A quadcopter's 0.95 kg battery is strapped up against its flat belly plate. This part lies between them and keeps the battery from creeping or chafing. Positions are x, y in mm from the motors' centre, y aft.

- With the craft held on its nose, the battery pulls along the plate with 9.3 N.
- The plate is at least 41 wide between y = -92 and 56.
- Countersunk heads, 6.8 across, lie at (±9.4, -93.4), (±9, -28) and (±7, 60). All must stay reachable with the part in place.
- The plate has hexagonal windows, given as x, y, size across corners: (0, -79, 8.5), (±12, -58.5, 8), (0, -44.5, 8.5), (±14, 19.5, 5.5), (0, 21, 9.5), (±8.7, 36, 9.5).
- It has triangular windows, base 12 and height 6, at (±15, -44), (0, -2) and (±15, 5). The middle one points aft, the others towards the centre line.
- Outdoor use: sun, dust, damp grass. 1,500 a year.

Grip and a soft bearing face call for rubber, and sun and damp point to EPDM. A flat part with many openings suits self-adhesive sheet cut in one stroke of a steel-rule die, so outline and windows always agree.

The pad is 2 mm thick, 141 long and up to 41 wide, which uses nearly the plate's full width in the middle. Its ends stop at y = -89 and 52, with rounded corners, clear of the front and rear screw heads. The heads at (±9, -28) lie under the battery, so each gets a hexagon 11.5 across corners. That is 10 across flats round a 6.8 head, and a key reaches it without peeling the pad.

The plate's own windows are repeated in the rubber, because rubber over a hole would carry nothing and only add mass. Two further small hexagons lie at (±9.5, -12).

CAD program (CadQuery, mm):

```python
"""Battery pad."""

import cadquery as cq

PAD_T = 2
ROOT_SCREW = (9, -28)  # reached through a window of the battery pad
CUT_R = 1.1  # corners of the plates' windows
SHARED_HEXAGONS = [(0, -79, 8.5), (12, -58.5, 8), (0, -44.5, 8.5), (14, 19.5, 5.5), (0, 21, 9.5), (8.7, 36, 9.5)]  # through pad and belly
SHARED_TRIANGLES = [(15, -44, 180), (0, -2, 90), (15, 5, 180)]
PAD_HEXAGONS = [(*ROOT_SCREW, 11.5), (9.5, -12, 7.5)]
TRIANGLE_BASE, TRIANGLE_H = 12, 6
PAD_EDGE = [(6, -89, 10), (18, -83, 4), (18, -66, 2), (20.5, -62, 2), (20.5, 22, 2), (18, 26, 2), (18, 47, 4), (6, 52, 10)]
OUTER_FIRST = (1, -1)


def rounded(corners):
    """A plate through corners (x, y, radius)."""
    plate = cq.Workplane("XY").polyline([c[:2] for c in corners]).close().extrude(PAD_T)
    for x, y, radius in corners:
        if radius:
            plate = plate.edges(cq.selectors.NearestToPointSelector((x, y, PAD_T / 2))).fillet(radius)
    return plate


def both(points):
    """Left-hand points and their twins on the right."""
    return [(side * x, *rest) for x, *rest in points for side in OUTER_FIRST if side > 0 or x]


def whole(half):
    """The corners of a symmetric outline from those of its left half."""
    return [*half, *((-x, *rest) for x, *rest in reversed(half))]


def hexagon(x, y, size):
    return (
        cq.Workplane("XY")
        .transformed(offset=(x, y, 0), rotate=(0, 0, 30))
        .polygon(6, size)
        .extrude(PAD_T)
        .edges("|Z")
        .fillet(CUT_R)
    )


def triangle(x, y, tip):
    corners = [(TRIANGLE_H * 2 / 3, 0), (-TRIANGLE_H / 3, TRIANGLE_BASE / 2), (-TRIANGLE_H / 3, -TRIANGLE_BASE / 2)]
    return (
        cq.Workplane("XY")
        .transformed(offset=(x, y, 0), rotate=(0, 0, tip if x >= 0 else 180 - tip))
        .polyline(corners)
        .close()
        .extrude(PAD_T)
        .edges("|Z")
        .fillet(CUT_R)
    )


pad = rounded(whole(PAD_EDGE))
for window in both(SHARED_HEXAGONS + PAD_HEXAGONS):
    pad = pad.cut(hexagon(*window))
for window in both(SHARED_TRIANGLES):
    pad = pad.cut(triangle(*window))

result = pad
```
